This part closes the dust bin of a robot vacuum cleaner. From the robot's centre and the floor: the tub's edge lies at 50 mm, 116 mm to each side, with a rear radius of 158.2 mm. Hinge pins of 2 mm run 50.9 mm behind at 50 mm, free between 89 and 101 mm on each side; it should open 130 degrees. A foam seal round the filter tray reaches 49.8 mm and needs 0.8 mm of squeeze; the tray and its filter, both level at 47.3 mm, must be held down. Air leaves forward through an opening 76 mm wide, 51.8 to 57.8 mm up, into a foam gasket 84 mm wide that needs backing up to 62.4 mm. Catch noses on the tub's sides stand 115.65 mm out, 92 mm behind and 40 to 43 mm up. A latch tower 38.4 mm wide fills the rear middle. The bay's rear opening ends at 64 mm, with guide ribs down to 60.2 mm. Two charging contacts are screwed on top, 51 mm out, 142 mm behind. They pass back through the rim onto two strips, let 1.4 mm into the rear face from 15.2 to 68.7 mm out and 52.3 to 63.7 mm up. 60,000 a year.

The lid needs springy clasps and has to survive being dropped, so it is moulded in smoked polycarbonate, which also lets the owner see the filter. Its roof lies at 60 mm, just under the guide ribs, while a rim at the back rises to 63.6 mm and closes the view into the bay.

A tongue round the inside reaches down to 49.0 mm and gives the seal its 0.8 mm. Each side has a clasp, 1.15 mm thick at its root, with a window that drops over the catch nose. Draft sets its inner face back by 0.1 mm at the window's sill, so it springs out by 0.5 mm over a length of 9.8 mm: a strain of 1.5 × 1.15 × 0.5/9.8² = 0.9 %, which polycarbonate takes repeatedly.

The hinge eyes have 2.2 mm holes and 0.2 mm of play at each end. A tail on each eye meets the tub's front wall at 130 degrees. The rear middle is notched round the latch tower, and two bosses take the contacts.

The model, in CadQuery:

```python
"""Bin lid."""

import math
import cadquery as cq

FAR = 200                       # beyond every piece


def polar(radius, angle, centre=(0, 0)):
    return centre[0] + radius * math.cos(math.radians(angle)), centre[1] + radius * math.sin(math.radians(angle))


WALL, THIN_WALL, RIB = 2.2, 1.8, 1.4
DRAFT = 0.6                     # on ribs, bosses and inner walls
CORNER = 1
THIN_CORNER = 0.8
PLAY = 0.2                      # a side, between mouldings that move
PILOT, BOSS = 1.75, 4.6         # for 2.2 mm thread-forming screws
HEIGHT = 75
BAY_CORNER = 3
BAY_FRONT = -54
DUCT_X = 42
OUTLET_TOP = 62.4               # top of the flange that backs the outlet's gasket
BIN_R, BIN_X, BIN_FRONT, BIN_WALL = 158.2, 116, BAY_FRONT - PLAY, 2
BIN_SEAM = 50
LID_TOP, LID_RIM, LID_BACK, LID_RIBS = 60, 63.6, 2.6, (75, 89, 105)
BIN_GATE = (0, -90)             # pads on which bin and lid are gated
HINGE_Y, HINGE_X, HINGE_R, HINGE_PIN, LID_OPEN = -50.9, (84, 89, 101, 106), 3, 2, 130
OUTLET_X = 38
OUTLET_Z = (51.8, 57.8)
CLASP_Y, CLASP_W, CLASP_X, CLASP_FOOT, CLASP_SILL = -92, 18, (115.05, 116.2), 37.6, 40.2   # the lid's two clasps
LATCH_NOTCH = 15
TOWER_X = 19.2
TOWER_Y = (-153.4, -135.3)
STRIP_X, STRIP_Z, STRIP_BED = (15.2, 68.7), (52.3, 63.7), 156.8
CONTACT_ANGLE = 19.75
CONTACT_SCREW_R = 150.5
CARRIER_Z = 45.5
FILTER_Y = -99
FILTER = (100, 45, 10)
CARRIER_TOP = CARRIER_Z + THIN_WALL
SEAL_T = 2.5
SEAL_SQUEEZE = 0.8


def lean(height):
    """How far a drafted wall leans in over a height."""
    return height * math.tan(math.radians(DRAFT))


def box(x0, x1, y0, y1, z0, z1):
    return cq.Workplane("XY").box(x1 - x0, y1 - y0, z1 - z0, centered=False).translate((x0, y0, z0))


def drafted_rect(x0, x1, y0, y1, start, end, radius=0):
    """A block at its size on level start, with walls that lean in towards level end."""
    plane = cq.Workplane("XY", origin=((x0 + x1) / 2, (y0 + y1) / 2, start))
    if radius:
        plane = plane.placeSketch(cq.Sketch().rect(x1 - x0, y1 - y0).vertices().fillet(radius))
    else:
        plane = plane.rect(x1 - x0, y1 - y0)
    return plane.extrude(end - start, taper=DRAFT)


def drafted_pad(centre, width, depth, start, end):
    return drafted_rect(centre[0] - width / 2, centre[0] + width / 2,
                        centre[1] - depth / 2, centre[1] + depth / 2, start, end)


def drafted_disc(diameter, start, end, at=(0, 0)):
    height = abs(end - start)
    cone = cq.Solid.makeCone(diameter / 2, diameter / 2 - lean(height), height,
                             cq.Vector(at[0], at[1], start), cq.Vector(0, 0, 1 if end > start else -1))
    return cq.Workplane(obj=cone)


def both(body):
    """The body on the right, and its mirror image on the left."""
    return body.mirror("YZ", union=True)


def bin_room(less, z0, z1):
    """The dirt chamber at the seam, round the latch tower."""
    inset = BIN_WALL + less
    room = box(-BIN_X + inset, BIN_X - inset, -FAR, BIN_FRONT - inset, z0, z1)
    room = room.edges("|Z and >Y").fillet(max(3 - inset, 0.6))
    room = room.intersect(cq.Workplane("XY", origin=(0, 0, z0)).circle(BIN_R - inset).extrude(z1 - z0))
    return room.cut(box(-TOWER_X - less, TOWER_X + less, -FAR, TOWER_Y[1] + less, z0 - 1, z1 + 1))


CONTACT_SCREW = polar(CONTACT_SCREW_R, CONTACT_ANGLE - 90)
CONTACT_NECK = 16               # width of a contact where it passes through the rim

under, front = LID_TOP - BIN_WALL, TOWER_Y[1] + 0.5

lid = drafted_disc(2 * BIN_R, BIN_SEAM, LID_RIM).intersect(
    drafted_rect(-BIN_X, BIN_X, -FAR, BIN_FRONT, BIN_SEAM, LID_RIM, 3))

# The rim has round ends and ribs behind it; a flange over the outlet backs the gasket
grow = lean(LID_RIM - LID_TOP)
flange = drafted_rect(-DUCT_X - 1 - grow, DUCT_X + 1 + grow, BIN_FRONT - WALL - grow, FAR, LID_TOP, LID_RIM)
dish = (
    drafted_disc(2 * (BIN_R - LID_BACK), LID_RIM, LID_TOP)
    .intersect(box(-FAR, FAR, -FAR, 0, LID_TOP - 1, LID_RIM + 1))
    .cut(flange)
)
dish = dish.faces("<Z").edges().filter(lambda edge: edge.Center().y < BIN_FRONT).fillet(THIN_CORNER)
lid = lid.cut(dish)
lid = lid.cut(box(-DUCT_X - 2, DUCT_X + 2, BIN_FRONT - 5, 0, OUTLET_TOP, LID_RIM + 1))

corner = (BIN_X - BAY_CORNER + PLAY, LID_RIM - BAY_CORNER + PLAY)
corner_r = BAY_CORNER - PLAY
rim_end = (
    cq.Workplane("XZ")
    .moveTo(corner[0], corner[1] + corner_r)
    .threePointArc(polar(corner_r, 45, corner), (corner[0] + corner_r, corner[1]))
    .lineTo(FAR, corner[1])
    .lineTo(FAR, HEIGHT)
    .lineTo(corner[0], HEIGHT)
    .close()
    .extrude(FAR)
)
lid = lid.cut(both(rim_end))
for x in LID_RIBS:
    lid = lid.union(both(drafted_pad((x, -math.sqrt((BIN_R - 4.5) ** 2 - x ** 2)), RIB, 7, LID_TOP, LID_RIM)))

# Drafted room with a radius round its bottom
inset = BIN_WALL + 1.6
grow = lean(under - BIN_SEAM)
room = (
    drafted_disc(2 * (BIN_R - inset), BIN_SEAM, under)
    .intersect(drafted_rect(-BIN_X + inset, BIN_X - inset, -FAR, BIN_FRONT - inset, BIN_SEAM, under, 1.5))
    .cut(drafted_rect(-TOWER_X - 2.4 - grow, TOWER_X + 2.4 + grow, -FAR, front + 1.9 + grow, under, BIN_SEAM))
)
lid = lid.cut(room.faces(">Z").edges().fillet(CORNER))

# A tongue that presses the carrier's seal, and the clasps with their lead-ins
tongue_end = CARRIER_TOP + SEAL_T - SEAL_SQUEEZE
lid = lid.union(bin_room(0.5, tongue_end, BIN_SEAM).cut(bin_room(1.6, tongue_end, BIN_SEAM)))
clasp = (*CLASP_X, CLASP_Y - CLASP_W / 2, CLASP_Y + CLASP_W / 2)
lid = lid.union(both(drafted_rect(*clasp, BIN_SEAM, CLASP_FOOT)))
lid = lid.union(both(box(*clasp, BIN_SEAM, BIN_SEAM + 2)))
lid = lid.cut(both(box(CLASP_X[0] - 0.5, FAR, CLASP_Y - 3.5, CLASP_Y + 3.5, CLASP_SILL, BIN_SEAM - 1.5)))
lead_in = (
    cq.Workplane("XZ")
    .polyline([(CLASP_X[0], CLASP_FOOT), (CLASP_X[0] + 0.55, CLASP_FOOT), (CLASP_X[0], CLASP_FOOT + 1.5)])
    .close()
    .extrude(FAR)
)
lid = lid.cut(both(lead_in))

# Notch round the latch, beds for the strips, gaps for the contacts' tails
notch = drafted_rect(-TOWER_X - 0.5, TOWER_X + 0.5, -FAR, front, LID_RIM, BIN_SEAM).intersect(
    drafted_disc(2 * (BIN_R - LID_BACK) + 0.3, LID_RIM, BIN_SEAM))
lid = lid.cut(notch)
lid = lid.cut(drafted_rect(-LATCH_NOTCH, LATCH_NOTCH, -FAR, front - 1, LID_RIM, BIN_SEAM))

strip_x, strip_z = STRIP_X[0] - 2, (STRIP_Z[0] + STRIP_Z[1]) / 2
strip_r = (STRIP_Z[1] - STRIP_Z[0]) / 2 + 0.1
strip_end = STRIP_X[1] + 0.1
strip_bed = (
    cq.Workplane("XZ")
    .moveTo(strip_x, strip_z - strip_r)
    .lineTo(strip_end - strip_r, strip_z - strip_r)
    .threePointArc((strip_end, strip_z), (strip_end - strip_r, strip_z + strip_r))
    .lineTo(strip_x, strip_z + strip_r)
    .close()
    .extrude(FAR)
    .cut(cq.Workplane("XY").circle(STRIP_BED).extrude(HEIGHT))
)
lid = lid.cut(both(strip_bed))
gap = drafted_pad((0, -156), CONTACT_NECK + 1, 8, LID_RIM, LID_TOP).rotate((0, 0, 0), (0, 0, 1), CONTACT_ANGLE)
lid = lid.cut(both(gap))

# Outlet, ribs that hold filter and carrier down, bosses for the contacts
outlet = (
    cq.Workplane("XZ", origin=(0, BIN_FRONT + 1, (OUTLET_Z[0] + OUTLET_Z[1]) / 2))
    .rect(2 * OUTLET_X, OUTLET_Z[1] - OUTLET_Z[0])
    .extrude(6)
    .edges("|Y")
    .fillet(1)
)
lid = lid.cut(outlet)
for centre in ((FILTER[0] / 2 + 2, FILTER_Y + 14), (FILTER[0] / 2 + 2, FILTER_Y - 14), (100, -80)):
    lid = lid.union(both(drafted_pad(centre, 10, RIB, under, CARRIER_TOP)))
lid = lid.union(drafted_disc(4.4, LID_TOP, LID_RIM, BIN_GATE))
lid = lid.union(both(drafted_disc(BOSS + 0.2, under, 52.2, CONTACT_SCREW)))
lid = lid.cut(both(drafted_disc(PILOT, LID_TOP, 53.4, CONTACT_SCREW)))

# Hinge knuckles on the front wall, webbed above the seam, with a tail that stops the lid
knuckle_x = (HINGE_X[1] + PLAY, HINGE_X[2] - PLAY)
knuckle_w = knuckle_x[1] - knuckle_x[0]
web = BIN_FRONT - 1 - HINGE_Y
tail = (BIN_FRONT - HINGE_Y - 0.04) / math.cos(math.radians(LID_OPEN))
hinge = cq.Workplane("YZ", origin=(knuckle_x[0], HINGE_Y, BIN_SEAM))
knuckle = (
    hinge.circle(HINGE_R).extrude(knuckle_w)
    .union(hinge.polyline([(0, 0), (0, HINGE_R), (web, 5), (web, 0)]).close().extrude(knuckle_w))
    .union(hinge.polyline([(0, 0), (tail, 0), (tail - 0.6, 0.8), (1, 2.6)]).close().extrude(knuckle_w))
    .cut(hinge.circle((HINGE_PIN + PLAY) / 2).extrude(knuckle_w))
)
lid = lid.union(both(knuckle))

result = lid
```
